- This plate closes the top of a quadcopter's centre frame, so that the arm clamps are held from both sides. Datum: the vertical axis; arms on the diagonals.
- Clamps below: M3 threads at radii 70 and 109 mm, 14 mm either side of each arm's line.
- In a hard landing the outer clamp pushes up with 1.1 kN and the inner one down with 1 kN.
- A 70 mm square power board lies centrally below; its plugs must be reached from above.
- A removable 90 mm square cover lies on top, held by four M3 studs on an 80 mm square that reach 4 mm below it.
- Throttle leads rise through four 12 mm grommets, flange 16, at radius 54 on the x and y axes.
- Air rises around radius 86 on each arm, and aerial leads on one of them.
- Socket leads pass outside at x 76 to 80, y −2 to 36.
- Canopy inside: lobes to 121, sides 87. It is lowered over this plate, and its four 8 mm bosses must pass the edge, each on its arm's clockwise side from above: three lie 98 mm out and 27.5 mm beside the arm's line, the one at the aerial leads' arm 102 and 26.
- 100 needed yearly.

Clamp forces of 1 kN and threads for the cover both call for metal. I use 2 mm 6061-T6, laser-cut and anodised, with the 4.2 mm holes for the clinch nuts drilled. The nuts sit underneath, so the cover lies flat.

A 72 mm square opening gives access to the board's plugs. Its corners are rounded to 7 mm, which leaves about 6.5 mm of metal beside each clinch nut's hole. The cover overlaps the opening by 9 mm all round.

The outline has four lobes reaching 119 mm, each of 22 mm radius. That keeps 1.9 mm of metal outside the outer clamp holes and full support under the screw heads. Wider lobes would catch the canopy's bosses, which pass the edge with 1 mm to spare, and the odd one with 0.5 mm. The sides are drawn in to 70 mm, so the socket leads rise past the edge without holes of their own.

An 18 mm hole over each arm, between the clamps, lets the air through, and on one arm the aerial leads too.

The model, in build123d:

```python
"""Upper plate."""

import math
from build123d import *

ARM_ANGLES = (225, 315, 45, 135)  # the last arm carries the whip antenna
SHEET = 2
M3_CLEAR = 3.4
CLAMP_RS = (70, 109)
CLAMP_BOLTS = 28
UPPER_PLATE = (119, 22, 70)
ARM_WINDOW = 18
ARM_WINDOW_R = 86
HATCH_OPENING = 72
HATCH_CORNER = 7
CLINCH_HOLE = 4.2
LEAD_HOLE_R = 54  # four grommets in the upper plate
BIG_GROMMET = (12, 8, 16, 2)
DECK_POSTS = (80, 80)
QUARTERS = (0, 90, 180, 270)


def turned(x, y, angle):
    c, s = math.cos(math.radians(angle)), math.sin(math.radians(angle))
    return x * c - y * s, x * s + y * c


def on_arms(*points):
    """Points of an arm's frame, in plan, for all four arms."""
    return [turned(x, y, angle) for angle in ARM_ANGLES for x, y in points]


def corners(width, length, y=0):
    return [(i * width / 2, y + j * length / 2) for i in (-1, 1) for j in (-1, 1)]


CLAMP_HOLES = on_arms(*[(r, side * CLAMP_BOLTS / 2) for r in CLAMP_RS for side in (-1, 1)])
LEAD_HOLES = [turned(0, LEAD_HOLE_R, a - 45) for a in ARM_ANGLES]


def lobed(tip, lobe, side, z=0):
    """Four round lobes on the diagonals, joined by hollow arcs."""
    a = (tip - lobe) / math.sqrt(2)
    hollow = (a * a + (side - a) ** 2 - lobe * lobe) / (2 * (lobe - side + a))
    f = lobe / (lobe + hollow)
    x, y = a * (1 - f), a + (side + hollow - a) * f
    with BuildSketch(Plane.XY.offset(z)) as outline:
        with BuildLine():
            for q in QUARTERS:
                ThreePointArc(turned(y, x, q), turned(tip, 0, q + 45), turned(x, y, q))
                ThreePointArc(turned(x, y, q), turned(0, side, q), turned(-x, y, q))
        make_face()
    return outline.sketch


with BuildPart() as plate:
    extrude(lobed(*UPPER_PLATE), amount=SHEET)
    with BuildSketch():
        with Locations(*CLAMP_HOLES):
            Circle(M3_CLEAR / 2)
        with Locations(*corners(*DECK_POSTS)):
            Circle(CLINCH_HOLE / 2)
        with Locations(*LEAD_HOLES):
            Circle(BIG_GROMMET[0] / 2)
        with Locations(*on_arms((ARM_WINDOW_R, 0))):
            Circle(ARM_WINDOW / 2)
        RectangleRounded(HATCH_OPENING, HATCH_OPENING, HATCH_CORNER)
    extrude(amount=SHEET, mode=Mode.SUBTRACT)

result = plate.part
```
